- Cross wall in the welded frame of a rack-carrying robot. It holds up one side of a lift column's foot and keeps wheel dirt off the batteries. 1,000 a year.
- Datum: x from the centreline, y from the wheel axle, z from the floor.
- It stands on the base plate (top z 32) between side rails whose inner faces are at x ±320.
- Two upright webs, 6 thick, are welded to its wheel side at x ±181 to ±187, up to z 168. They carry its load on to the wheels' rockers.
- Room in y: 106 (wheel wells) to 112 (battery cases with their screw heads, up to z 198). The 200 mm wheels turn at x 265 to 315, axle at z 100.
- The foot, 64 wide, z 58 to 78, is welded on at x 0 and pushes down with up to 4.0 kN.
- A chain crosses below it: strands at x ±54, z 35 to 48.
- Two cable bundles cross at x ±48 to ±98, z 148 to 172, and need tying.
- The lift head comes down to z 178 within x ±100.

The rib is a flat 4 mm plate of S235, laser cut and welded in, so every opening comes free with the outline.

The chain gets a notch 148 wide that reaches z 54, leaving about 14 mm beside each strand. Above it a solid band runs up to z 92, and the foot is welded to that band. Taken alone as a beam over the notch, the band sees 4,000/4 × (148 − 32) = 116 N m. With 4 × 38²/6 = 963 mm³ that is 120 MPa, about half the steel's 235.

The middle stops at z 168, under the lift head. Beyond x ±245 the ends rise to z 206, which screens the batteries from the wheels. Two notches, 56 wide and 28 deep, take the cables from above, with 5 mm holes below them for ties. Three windows of 56 by 60 save weight where little load passes.

The model, in CadQuery:

```python
"""Rear rib. Its raised ends wall the wheels off from the batteries.

Drawn lying flat: y here is the height above the floor, and z is the thickness, from the batteries' side (0, at y 110 in the robot) to the wheels' side (4, at y 106).
"""

import math
import cadquery as cq

SIDES = (1, -1)
HALF_W = 340
SIDE_TAPER = 2
SHELL_WALL = 4
FLOOR = 32
RIB_T = 4
WEB_T = 6
RAIL_IN = SHELL_WALL + 2 * WEB_T
BULK_Z1 = 206
CROSS_Z1 = 168
WELL_Y = 106
REAR_RIB_Y = WELL_Y + RIB_T
CHAIN_NOTCH = 22
RIB_WINDOW = (56, 60, 15)
RIB_WINDOWS_AT = [(x, 122) for x in (-142, 0, 142)]
NOTCH, NOTCH_X, TIE_Z = (56, 56, 6), 74, 130
WHEEL_X = 265


def side_x(y, inset=0):
    return HALF_W - abs(y) * math.tan(math.radians(SIDE_TAPER)) - inset / math.cos(math.radians(SIDE_TAPER))


def both_halves(points):
    return [*points, *((-x, z) for x, z in reversed(points))]


def rounded_blocks(points, width, height, radius, thickness):
    return (
        cq.Workplane("XY")
        .pushPoints(points)
        .rect(width, height)
        .extrude(thickness)
        .edges("|Z")
        .fillet(radius)
    )


def cross_rib(half, notch, thickness):
    """A rib across the lift, from the outline of its right half; the chain passes through the notch under it."""
    return (
        cq.Workplane("XY")
        .polyline(both_halves(half))
        .close()
        .pushPoints(both_halves([(NOTCH_X + a * 14, TIE_Z) for a in SIDES]))  # for cable ties
        .circle(2.5)
        .extrude(thickness)
        .cut(rounded_blocks([(0, FLOOR)], 2 * notch, 2 * CHAIN_NOTCH, 5, thickness))
        # cable ways: power on the right, signals on the left
        .cut(rounded_blocks(both_halves([(NOTCH_X, CROSS_Z1)]), *NOTCH, thickness))
        .cut(rounded_blocks(RIB_WINDOWS_AT, *RIB_WINDOW, thickness))
    )


x = side_x(REAR_RIB_Y, RAIL_IN)

result = cross_rib([(x, FLOOR), (x, BULK_Z1), (WHEEL_X - 20, BULK_Z1), (WHEEL_X - 60, CROSS_Z1)], 74, RIB_T)
```
